Three heavy-duty connectors bring weld power to a machine through the side of a sheet-steel cable duct. Design what holds them.

The duct's wall is 2 mm thick and 260 mm wide. It has a window 210 mm wide and 100 mm high, with at least 20 mm of flat wall all round. The connectors sit side by side in the window, 80 mm apart, the middle one in its centre. Each has a body of 66 x 32 mm that passes inward, with its long side upright, a flange of 93 x 43 mm, and four M4 screws on 83 x 32 mm. Plugs are pulled by hand and have locking levers, so the screws are loaded again and again. Nobody can reach inside with a spanner once the duct is closed. One per machine, 12 a year, indoors.

With no access from inside, the screws need threads in the part itself. In the duct's 2 mm wall an M4 thread would have fewer than three turns. An 8 mm S235 plate gives eleven, which stands repeated pulling.

The plate is 240 x 124 mm, so it laps the window by 15 mm at the ends and 12 mm above and below. It is welded on from outside, along that rim. This closes the gap and stiffens the wall where the opening weakened it.

Three cut-outs of 68 x 34 mm, 80 mm apart, leave 1 mm round each connector body. The four M4 holes of each lie on 83 x 32 mm. Laser cutting suits this well, since all openings and hole centres come from one program. The 3.3 mm holes for the M4 threads are too small to cut cleanly through 8 mm, so the laser only marks their centres, and drilling and tapping remain. The outer corners have a 4 mm radius.

CAD program (build123d, mm):

```python
"""Power plate, drawn lying flat: x is up the duct's wall, y across it, and z runs inward from the outer face."""

from build123d import *

X, Y, Z = Vector(1, 0, 0), Vector(0, 1, 0), Vector(0, 0, 1)


def row(count, pitch, middle=0):
    return [middle + (k - (count - 1) / 2) * pitch for k in range(count)]


def grid(xs, ys, zs=0):
    """Every point of the given coordinates; each is a number or a list."""
    xs, ys, zs = (v if isinstance(v, (list, tuple)) else [v] for v in (xs, ys, zs))
    return [Vector(x, y, z) for x in xs for y in ys for z in zs]


def shifted(points, x=0, y=0, z=0):
    return [p + Vector(x, y, z) for p in points]


SOCKET_CUT, SOCKET_HOLES = (68, 34), grid(row(2, 83), row(2, 32))  # size 10B bulkhead housing
SOCKET_Y = row(3, 80)
SOCKET_PLATE_T = 8
POWER_PLATE = (124, 240)
ON_END = (Align.CENTER, Align.CENTER, Align.MIN)


def pose(point, way=Z, across=None):
    """The place at a point whose z runs along way, and whose x along across."""
    return Plane(origin=point, z_dir=way, x_dir=across or (Y if abs(way.X) > 0.9 else X)).location


def span(size):
    return size if isinstance(size, (tuple, list)) else (-size / 2, size / 2)


def rods(points, d, length, way=Z, mode=Mode.ADD):
    with Locations(*(pose(p, way) for p in points)):
        Cylinder(d / 2, length, align=ON_END, mode=mode)


def holes(points, d, depth, way=Z):
    """Plain holes from the points along way; at a thread's size, tapped through."""
    rods(points, d, depth, way, Mode.SUBTRACT)


def plate(x, y, t, r=0, plane=Plane.XY, mode=Mode.ADD):
    """A rectangle with corners of radius r, raised from a plane."""
    (x0, x1), (y0, y1) = span(x), span(y)
    with BuildSketch(plane) as outline:
        with Locations(((x0 + x1) / 2, (y0 + y1) / 2)):
            RectangleRounded(x1 - x0, y1 - y0, r) if r else Rectangle(x1 - x0, y1 - y0)
    extrude(outline.sketch, t, dir=plane.z_dir, mode=mode)


def socket_plate(w, length):
    plate(w, length, SOCKET_PLATE_T, 4)
    for socket in grid(0, SOCKET_Y):
        plate(*SOCKET_CUT, SOCKET_PLATE_T, 2, Plane(socket), Mode.SUBTRACT)
        holes(shifted(SOCKET_HOLES, *socket), 4, SOCKET_PLATE_T)


with BuildPart() as side:
    socket_plate(*POWER_PLATE)

result = side.part
```
